A motor at the rear of a robot's forearm drives a hollow shaft through one spur pair. Please design the large wheel, 400 a year.

The motor's pinion has 33 teeth of module 3, 22 mm wide, and its axis is 165 mm from the shaft's. The shaft is a thin tube with a seat of 55.015 mm. The seat begins at a shoulder, and a circlip groove follows 22 mm on. Two opposite keys, 6 mm wide and 20 long, stand 1.8 mm proud of it.

Another wheel turns 6 mm behind the shoulder. In front, a bearing housing begins 26 mm from it.

The shaft takes 62 Nm at peak, reverses constantly and turns at up to 1,485 rpm, in oil. No play is allowed on the seat, yet the wheel must come off for service. We can't grind teeth.

At 165 mm centres, 33 teeth of module 3 leave 77 for the wheel, a reduction of 2.33. The wheel is a flat disc 22 mm wide, 237 over the tips, and fills the seat from shoulder to circlip groove.

Constant reversing would soon hammer a loose keyed hub. The bore is ground to 54.97 mm, 0.045 under the seat, and the wheel goes on hot: at 150 °C it opens by about 0.08 mm. Friction then carries the 62 Nm and the two keys stand by. Two opposite keyways also keep the wheel in balance.

Six 40 mm holes on a 150 mm circle take out 1.3 kg and give a puller its hold.

Tooth force is only 62 / 0.1155 = 540 N. Case-hardened 16MnCr5, hobbed and then hardened, is chosen for wear. The unground flanks run at 18 m/s, and some noise must be accepted.

The part in build123d (millimetres):

```python
"""A5 wheel."""

import math
from dataclasses import dataclass
from build123d import *

X, Y, Z = Vector(1, 0, 0), Vector(0, 1, 0), Vector(0, 0, 1)
CUT = Mode.SUBTRACT
LEAD = 0.5  # lead-in chamfer
TIGHT = 0.015  # a press seat's shaft over its bore
RELIEF = 6  # width of a rounded thread relief


def frame(origin, normal, x_dir=None):
    normal = Vector(normal).normalized()
    return Plane(origin=origin, z_dir=normal, x_dir=x_dir or (X if abs(normal.X) < 1e-9 else Z if abs(normal.Z) < 1e-9 else Y))


def level(z, way=1):
    return frame(Z * z, Z * way)


def polar(radius, angle):
    return radius * math.cos(math.radians(angle)), radius * math.sin(math.radians(angle))


def circle_of(diameter, count, start=None):
    return tuple(polar(diameter / 2, (180 / count if start is None else start) + 360 * k / count) for k in range(count))


def revolved(points):
    """A solid of revolution about z from (radius, z) corners."""
    with BuildPart() as solid:
        with BuildSketch(Plane.XZ):
            Polygon(*points, align=None)
        revolve(axis=Axis.Z)
    return solid.part


@dataclass
class Holes:
    """Drilled holes under a face. With a pitch they are tapped to that depth; blind ones end in the drill's point."""
    face: Plane
    d: float
    depth: float
    spots: tuple = ((0, 0),)
    pitch: float = 0
    blind: bool = False
    reamed: bool = False
    above: float = 0  # metal that may stand over the face
    flat: bool = False

    @property
    def drill(self):
        return round(self.d - self.pitch + 1e-6, 1) if self.pitch else self.d - 0.2 if self.reamed else self.d

    @property
    def drilled(self):
        return self.depth + (math.ceil(3 * self.pitch) if self.blind else 0)

    @property
    def point(self):
        """Drills over 25 have a flat end."""
        return self.drill / 2 / math.tan(math.radians(59)) * (self.drill <= 25 and not self.flat)

    def tool(self):
        r, core = self.d / 2, self.drill / 2
        tip = list(dict.fromkeys([(core, -self.depth), (core, -self.drilled)])) if core < r else []
        end = [*tip, (0, -self.drilled - self.point)] if self.blind else [(0, -self.depth)]
        return revolved([(0, self.above), (r, self.above), (r, -self.depth), *end])


def machine(*features):
    """Cuts holes, seats and flats from the piece that is being built."""
    for feature in features:
        tool = feature.tool()
        with Locations(feature.face), Locations(*feature.spots):
            add(tool, mode=CUT)


@dataclass
class Round:
    """A turned piece along z. Steps are (diameter, to z), or (diameter, to z, diameter there) for a cone."""
    start: float
    outer: tuple
    inner: tuple = ()
    grooves: tuple = ()  # diameter, from, to
    threads: tuple = ()  # diameter, from the tip, to the relief, pitch
    reliefs: tuple = ()  # full-radius grooves: diameter, middle

    @property
    def end(self):
        return self.outer[-1][1]

    def contour(self, inside=False):
        steps, way = (self.inner or ((0, self.end),), -1) if inside else (self.outer, 1)
        points, z = [], self.start
        for k, (d, to, *cone) in enumerate(steps):
            before = way * (d - steps[k - 1][-1 if len(steps[k - 1]) > 2 else 0]) if k else 9
            after = way * ((cone or [d])[0] - steps[k + 1][0]) if k + 1 < len(steps) else 9
            r, sharp = d / 2, bool(cone) or not d
            points += [(r, z)] if sharp or before <= 2 * LEAD else [(r - way * LEAD, z), (r, z + LEAD)]
            points += [((cone or [d])[0] / 2, to)] if sharp or after <= 2 * LEAD else [(r, to - LEAD), (r - way * LEAD, to)]
            z = to
        return list(dict.fromkeys(points))

    def section(self):
        with BuildSketch(Plane.XZ) as half:
            Polygon(*self.contour(), *self.contour(True)[::-1], align=None)
            for d, z0, z1 in self.grooves:
                with Locations((d / 2, z0)):
                    Rectangle(d, z1 - z0, align=Align.MIN, mode=CUT)
            for d, z in self.reliefs:
                with Locations((d, z)):
                    SlotOverall(d, RELIEF, mode=CUT)
        return half.sketch


@dataclass
class Key:
    """A DIN 6885 parallel key on the +x side of its shaft; the second of a pair lies opposite."""
    width: float
    height: float
    depth: float
    length: float

    @property
    def name(self):
        return f"Key {self.width}x{self.height}x{self.length}"

    def seat(self, shaft, z, out=X):
        return Keyseat(frame(out * (shaft / 2 - self.depth) + Z * z, out, Z), self)

    def reach(self, shaft):
        return shaft / 2 - self.depth + self.height + 0.3

    def way(self, shaft, z0, z1, count=1):
        """Cuts the keyways from the hub that is being built."""
        with Locations((0, 0, z0)), PolarLocations(0, count):
            Box(self.reach(shaft), self.width, z1 - z0, align=(Align.MIN, Align.CENTER, Align.MIN), mode=CUT)


@dataclass
class Keyseat:
    face: Plane
    key: Key
    spots: tuple = ((0, 0),)

    def tool(self):
        return make_key(self.key)


@dataclass
class Gear:
    """Involute teeth of 20 degrees, one of them on +x."""
    module: float
    teeth: int
    width: float
    backlash: float = 0.15

    @property
    def radius(self):
        return self.module * self.teeth / 2

    @property
    def outside(self):
        return self.module * (self.teeth + 2)

    def outline(self):
        pressure = math.radians(20)
        base, root, tip = self.radius * math.cos(pressure), self.radius - 1.25 * self.module, self.outside / 2

        def flank(r, tooth, way):
            roll = math.acos(min(1, base / r))
            half = (math.pi * self.module / 2 - self.backlash) / (2 * self.radius) + math.tan(pressure) - pressure - math.tan(roll) + roll
            return polar(r, 360 * tooth / self.teeth + way * math.degrees(half))

        radii = [root + (tip - root) * k / 5 for k in range(6)]
        edges = []
        for k in range(self.teeth):
            edges += [Edge.make_spline([Vector(flank(r, k, -1)) for r in radii]), Edge.make_line(flank(tip, k, -1), flank(tip, k, 1)),
                      Edge.make_spline([Vector(flank(r, k, 1)) for r in radii[::-1]]), Edge.make_line(flank(root, k, 1), flank(root, k + 1, -1))]
        return Face(Wire(edges))


TUBE_KEY = Key(6, 4, 2.2, 20)
TUBE_WHEEL = Gear(3, 77, 22)
WHEEL_KEYS = (X, -X)
A5_WHEEL_BLANK = Round(0, ((TUBE_WHEEL.outside, 22),), ((55 - 2 * TIGHT, 22),))
WHEEL_HOLES = [Holes(level(TUBE_WHEEL.width), 40, TUBE_WHEEL.width, circle_of(150, 6))]


def make_key(key):
    with BuildPart() as piece:
        with BuildSketch():
            SlotOverall(key.length, key.width)
        extrude(amount=key.height)
    return piece.part


blank = A5_WHEEL_BLANK
gear = TUBE_WHEEL
key = TUBE_KEY
cuts = WHEEL_HOLES
keys = len(WHEEL_KEYS)

with BuildPart() as wheel:
    revolve(blank.section(), Axis.Z)
    with BuildSketch():
        Circle(gear.outside / 2 + 1)
        add(gear.outline(), mode=CUT)
    extrude(amount=gear.width, mode=CUT)
    if key:
        key.way(blank.inner[0][0], blank.start, blank.end, keys)
    machine(*cuts)

result = wheel.part
```
